Integrated circuits shake forward along a flat deck in three lanes. The first in each lane comes to rest against this stop, and a nozzle lifts it from there.

Sizes run from the deck's front edge and centreline. The stop lies on the deck under two M3×8 button screws, 8 mm behind the edge and 45 mm either side, threaded into the 6 mm deck. Its stopping face must set anywhere from 13 to 18 mm behind the edge, with the screws slackened but not removed. The lanes lie within 40 mm of the centreline, and their guides end 18.2 mm behind the edge.

For the nozzle's sake, keep everything below 8 mm high, screw heads included. The queues push with no more than the weight of three full tubes, 6 N. The deck shakes 0.5 mm at 50 Hz and is wiped with alcohol. 500 a year are needed.

One straight face has to stop three lanes on the same line, so the stop is a single flat bar across the deck, 100 × 18 × 3 mm. It is milled from 6061, which gives that face straight and square, then anodised.

Two slots, 3.5 mm wide and 13.5 mm long, run along the feed direction. Forward, the screws meet the slots' ends when the face is 11.75 mm behind the deck's edge. Backward, the guides stop it at 18.2 mm. That covers the 13 to 18 mm asked for.

With 3 mm under their heads, the M3×8 screws reach 5 mm into the deck and do not come out below. The heads end about 4.7 mm above the lane. Pushed by 6 N between screws 90 mm apart, the bar bends about 0.001 mm.

The top edges have 0.3 mm chamfers. The lower edges have none, so that no lead can wedge under the stop.

The part in FreeCAD (millimetres):

```python
"""End stop. The origin is the middle of its underside, not the deck's front edge; x runs forward, and the stopping face is x = -9."""

import FreeCAD as App
import Part
from FreeCAD import Vector

EDGE = 0.3  # chamfer on edges that parts and hands meet
DECK_W = 100
CROSS_SPAN = 90
SLOT_W = 3.5
STOP_W = 18
STOP_T = 3
STOP_SLOT = 10


def slot(y):
    """A through slot along x, centred on x = 0 at the given y."""
    x, r = STOP_SLOT / 2, SLOT_W / 2
    wire = Part.Wire([
        Part.LineSegment(Vector(-x, y - r, 0), Vector(x, y - r, 0)).toShape(),
        Part.Arc(Vector(x, y - r, 0), Vector(x + r, y, 0), Vector(x, y + r, 0)).toShape(),
        Part.LineSegment(Vector(x, y + r, 0), Vector(-x, y + r, 0)).toShape(),
        Part.Arc(Vector(-x, y + r, 0), Vector(-x - r, y, 0), Vector(-x, y - r, 0)).toShape(),
    ])
    return Part.Face(wire).extrude(Vector(0, 0, STOP_T))


stop = Part.makeBox(STOP_W, DECK_W, STOP_T, Vector(-STOP_W / 2, -DECK_W / 2, 0))
top_edges = [e for e in stop.Edges if e.CenterOfMass.z > STOP_T - 0.01]
stop = stop.makeChamfer(EDGE, top_edges)
for y in (-CROSS_SPAN / 2, CROSS_SPAN / 2):
    stop = stop.cut(slot(y))

result = stop
Part.show(result)
```
